An artificial finger's end segment opens lengthwise, so that its joint can be assembled. You design the half on -y; the other half exists. Yearly: 1,000.

From the joint axis, x to the tip, z to the back:
- joint pin 3 mm at the origin, in a fork 11.1 mm wide, its cheeks rounded to a radius of 5 mm about the pin;
- round it a torsion spring, 7.1 mm inside, up to 6.2 mm long, centred on y 0;
- a 2 mm thick link on y 0, on a pin 2 x 8 at (2.5, -6.5);
- the other half meets at y 0 and takes three tapping screws 1.7 x 6, heads 3.2 mm, at (10.2, -1.7), (20.3, -2.6) and (30.4, -3.5), with 4 mm in its holes;
- a soft fingertip, 12 mm across, meets the segment at (35, -4.3), tilted 24 degrees down. Its pocket takes a tongue 7.6 wide, 4.8 thick and 11 long, with 0.8 mm barbs 6 mm in; each half forms half its width.

The tip takes 32 N upward or 44 N sideways. The link's pin then sees 255 N, shared by both halves.

This is a closed shell with many small features and 1,000 pieces a year, so it is injection moulded. Glass-filled nylon carries the pins without metal inserts.

The wall is 1.6 mm. At the joint a lug runs from y -3.15 to -5.35, which leaves 6.3 mm between both lugs for the spring and 0.2 mm to the fork. A round arbor of 6.4 mm inside the coil keeps the spring centred and leaves it room to tighten.

The link's pin sits in a boss that starts 1.25 mm from the parting plane, clear of the link. It bears over 2.75 mm: half of 255 N gives 128/(2 x 2.75) = 23 MPa. Its hole is 1.98 mm, for a press fit, with a narrower hole beyond.

Screw heads seat 2 mm from the parting plane, so a 6 mm screw has 4 mm in the other half. Half of the barbed tongue is moulded on and cored out. The shell's outer sides have 1.5 degrees of draft, the tongue 1 degree. The lug's rim, the arbor and the pin's boss would drag in the mould if they were straight; they are short, so 0.5 degrees, under 0.03 mm a side, is enough. By itself, the screw boss next to the tip would stop 0.04 mm short of the end wall at the parting plane, a slit that no mould can form. A web 4.5 mm wide joins the two, and leaves the mould about 1 mm of steel at its corners.

The model, in CadQuery:

```python
"""Distal lid medium."""

import math
import cadquery as cq

DISTAL = 35  # middle joint to the pad's seam
HEEL = (2.5, -6.5)  # the link's pin, from the joint axis
LINK_T = 2
JOINT_GAP, SPRING_GAP = 11.1, 6.3
EAR_R = 5
AXLE_D = 3
PIN_D = 2
PRESS = 0.02
DROOP, TIP_BEND = 5, 24  # of the middle phalanx and of the fingertip
PHALANX_WALL, PHALANX_START, HEEL_PIN_L = 1.6, 5.7, 8
SPIGOT = (7.6, 4.8)
SPIGOT_L = 11
BARB = 0.8
BARB_X = 6
ARBOR_D, HEEL_BOSS_D = 6.34, 4.36  # at their free ends; both widen toward the lug
LUG_DRAFT = 0.5  # degrees, on the lug's rim, the arbor and the pin's boss
SCREW_BOSS_D = 5.7
PHALANX_HEAD_Y = 2  # where the heads of the small screws bear


def wrap(workplane, *circles):
    """Draws the outline that runs anticlockwise round circles (u, v, r)."""
    def spot(c, a):
        return (c[0] + c[2] * math.cos(a), c[1] + c[2] * math.sin(a))

    pairs = list(zip(circles, circles[1:] + circles[:1]))
    normals = [math.atan2(b[1] - a[1], b[0] - a[0]) - math.acos((a[2] - b[2]) / math.dist(a[:2], b[:2])) for a, b in pairs]
    workplane = workplane.moveTo(*spot(circles[0], normals[-1]))
    for k, (a, b) in enumerate(pairs):
        start, end = normals[k - 1], normals[k]
        workplane = workplane.threePointArc(spot(a, start + (end - start) % math.tau / 2), spot(a, end)).lineTo(*spot(b, end))
    return workplane.close()


def tilted(point, angle):
    """The XY plane at a point (x, z), turned about y."""
    a = math.radians(angle)
    return cq.Plane((point[0], 0, point[1]), (math.cos(a), 0, -math.sin(a)), (math.sin(a), 0, math.cos(a)))


def slab(plane, *corners):
    """A tall prism on an (x, y) polygon."""
    return cq.Workplane(plane).polyline(corners).close().extrude(20, both=True)


def bore(d, point, start, end):
    """A cylinder along -y, between two depths."""
    return cq.Workplane("XZ", origin=(point[0], -start, point[1])).circle(d / 2).extrude(end - start)


def post(point, start, d, height, draft=1.0):
    """A moulded boss or cored hole that widens toward -y."""
    wide = d / 2 + height * math.tan(math.radians(draft))
    return cq.Workplane(obj=cq.Solid.makeCone(d / 2, wide, height, cq.Vector(point[0], -start, point[1]), cq.Vector(0, -1, 0)))


def section(x, y0, y1, z0, z1, above, below, mid, slope):
    """The outline across x, widest at mid. above, below: 2 an ellipse, 6 nearly square; slope is the draft."""
    y, half, edges = (y0 + y1) / 2, (y1 - y0) / 2, []
    for high, power in ((z1 - mid, above), (z0 - mid, below)):
        lean = min(slope * abs(high), 0.6 * half)
        turns = [k * math.pi / 400 for k in range(401)]
        rise = [abs(math.sin(t)) ** (2 / power) if 0 < k < 400 else 0 for k, t in enumerate(turns)]
        fine = [(x, y + (half - lean * r) * math.copysign(abs(math.cos(t)) ** (2 / power), math.cos(t)), mid + high * r) for t, r in zip(turns, rise)]
        run = [0]
        for a, b in zip(fine, fine[1:]):
            run.append(run[-1] + math.dist(a, b))
        points = [cq.Vector(fine[0])]
        for k in range(1, 12):
            s = run[-1] * k / 12
            i = sum(length <= s for length in run) - 1
            a, b = cq.Vector(fine[i]), cq.Vector(fine[i + 1])
            points.append(a + (b - a) * ((s - run[i]) / (run[i + 1] - run[i])))
        points.append(cq.Vector(fine[-1]))
        ways = [cq.Vector(0, -lean, way * high).normalized() * (run[-1] / 12) for way in (1, -1)]
        edges.append(cq.Edge.makeSpline(points, tangents=ways, parameters=[float(k) for k in range(13)], scale=False))
    return cq.Wire.assembleEdges(edges)


def even(rows, count):
    """Rows at even steps, on curves that pass through the given ones and never overshoot them."""
    steps = [math.hypot(b[0] - a[0], b[1] - a[1]) for a, b in zip(rows, rows[1:])]
    rates = [[(v - u) / h for u, v in zip(a, b)] for a, b, h in zip(rows, rows[1:], steps)]
    slopes = [rates[0], *([2 * p * q / (p + q) if p * q > 0 else 0 for p, q in zip(a, b)] for a, b in zip(rates, rates[1:])), rates[-1]]
    out = []
    for i in range(count):
        s, k = i * sum(steps) / (count - 1), 0
        while k < len(steps) - 1 and s > steps[k]:
            s, k = s - steps[k], k + 1
        t, h = s / steps[k], steps[k]
        out.append([(1 + 2 * t) * (1 - t) ** 2 * a + t * (1 - t) ** 2 * h * p + t * t * (3 - 2 * t) * b + t * t * (t - 1) * h * q for a, b, p, q in zip(rows[k], rows[k + 1], slopes[k], slopes[k + 1])])
    return out


def limb(rows, wall=0.0, mid=-0.5, draft=1.5, count=14):
    """A smooth solid along a bent line in the x-z plane, widest at y = -mid."""
    sections = []
    for k, (x, z, tilt, half, y0, y1, full) in enumerate(even(rows, count)):
        past = 0.2 * wall * ((k == count - 1) - (k == 0))
        outline = section(past, wall - half, half - wall, y0 + wall, y1 - wall, full, full, mid, math.tan(math.radians(draft)))
        place = cq.Location((x, 0, z), (0, 1, 0), tilt) * cq.Location((0, 0, 0), (1, 0, 0), -90)
        sections.append(outline.moved(place))
    return cq.Workplane(obj=cq.Solid.makeLoft(sections).mirror("XZ"))


# The sizes of the distal segment
fall = -math.tan(math.radians(DROOP))
rows = [
    (3, -0.8, 0, 6.8, -6.4, 6.4, 2.8),
    (11, -1, DROOP, 7.4, -7, 7, 2.6),
    (DISTAL - 6, fall * (DISTAL - 6), DROOP + 5, 6.8, -6.5, 6.5, 2.4),
    (DISTAL, fall * DISTAL - 1.2, TIP_BEND, 6.2, -6.1, 6.1, 2.4),
]
screws = [(x, fall * x - 0.8) for x in (10.2, (DISTAL + 5.6) / 2, DISTAL - 4.6)]
lug = JOINT_GAP / 2 - 0.2
gap = SPRING_GAP / 2
seam = tilted(rows[-1][:2], TIP_BEND)
seam_side = cq.Plane(seam.origin, seam.xDir, (0, -1, 0))

# The flat, barbed tongue that keys a tip pad against rolling and traps it
width, thickness = SPIGOT
neck, head = thickness / 2, thickness / 2 + BARB
barb = (
    cq.Workplane(seam_side)
    .polyline([
        (BARB_X, -head), (BARB_X + 1, -head), (SPIGOT_L, 0.6 - neck),
        (SPIGOT_L, neck - 0.6), (BARB_X + 1, head), (BARB_X, head),
    ])
    .close()
    .extrude(width / 2, taper=1)
)
tongue = (
    cq.Workplane(seam_side)
    .polyline([(-0.5, -neck), (BARB_X + 1.5, -neck), (BARB_X + 1.5, neck), (-0.5, neck)])
    .close()
    .extrude(width / 2, taper=1)
    .union(barb)
    .faces("<Y")
    .edges("not <X")
    .fillet(0.6)
)

# The room inside the shell, less the screw bosses
inner = PHALANX_START + PHALANX_WALL
room = (
    limb(rows, PHALANX_WALL)
    .intersect(slab("XY", (0, 2), (60, 2), (60, -12), (inner + 0.3, -12), (inner, -gap), (0, -gap)))
    .cut(slab(seam, (-PHALANX_WALL + 0.1, 3), (9, 3), (9, -12), (-PHALANX_WALL - 0.4, -12)))
)
for screw in screws:
    room = room.cut(post(screw, -2, SCREW_BOSS_D, 14))
# a web joins the last screw boss to the end wall
room = room.cut(
    cq.Workplane(tilted(screws[-1], 90 + TIP_BEND))
    .polyline([(-2.2, 2), (2.2, 2), (2.45, -12), (-2.45, -12)])
    .close()
    .extrude(4)
)

# A shell with the joint's lug, the spring's arbor, screw bosses and half the pad's hollow tongue
ear = wrap(
    cq.Workplane("XZ", origin=(0, -gap, 0)),
    (0, 0, EAR_R - 0.2), (*HEEL, 2.9), (7.4, -3.6, 1.5), (7.4, 2.4, 1.5),
).extrude(lug - gap, taper=LUG_DRAFT)
depth, hollow = (size / 2 - PHALANX_WALL for size in SPIGOT)
pocket = wrap(
    cq.Workplane(seam_side),
    (0.5, 0.5 - hollow, 0.5), (SPIGOT_L - 2.5, 0.5 - hollow, 0.5), (SPIGOT_L - 2.5, hollow - 0.5, 0.5), (0.5, hollow - 0.5, 0.5),
).extrude(depth, taper=1)
half = (
    limb(rows)
    .intersect(slab("XY", (PHALANX_START - 0.1, 0), (60, 0), (60, -12), (PHALANX_START + 0.2, -12)))
    .cut(slab(seam, (-0.02, 1), (9, 1), (9, -12), (-0.25, -12)))
    .union(ear)
    .union(tongue)
    .cut(slab("XY", (-30, 1), (PHALANX_START + 0.9, 1), (PHALANX_START + 0.8, -gap), (-30, -gap)))
    .cut(room)
    .cut(pocket)
    .union(post((0, 0), 0, ARBOR_D, gap, LUG_DRAFT))
    .union(post(HEEL, LINK_T / 2 + 0.25, HEEL_BOSS_D, (SPRING_GAP - LINK_T) / 2 - 0.25, LUG_DRAFT))
    .cut(bore(AXLE_D + 0.15, (0, 0), -1, 12))
    .cut(bore(PIN_D - PRESS, HEEL, -1, HEEL_PIN_L / 2))
    .cut(bore(1.2, HEEL, -1, 12))
)

for screw in screws:
    half = half.cut(bore(1.9, screw, 0, 4)).cut(post(screw, PHALANX_HEAD_Y, 3.4, 9))

result = half
```
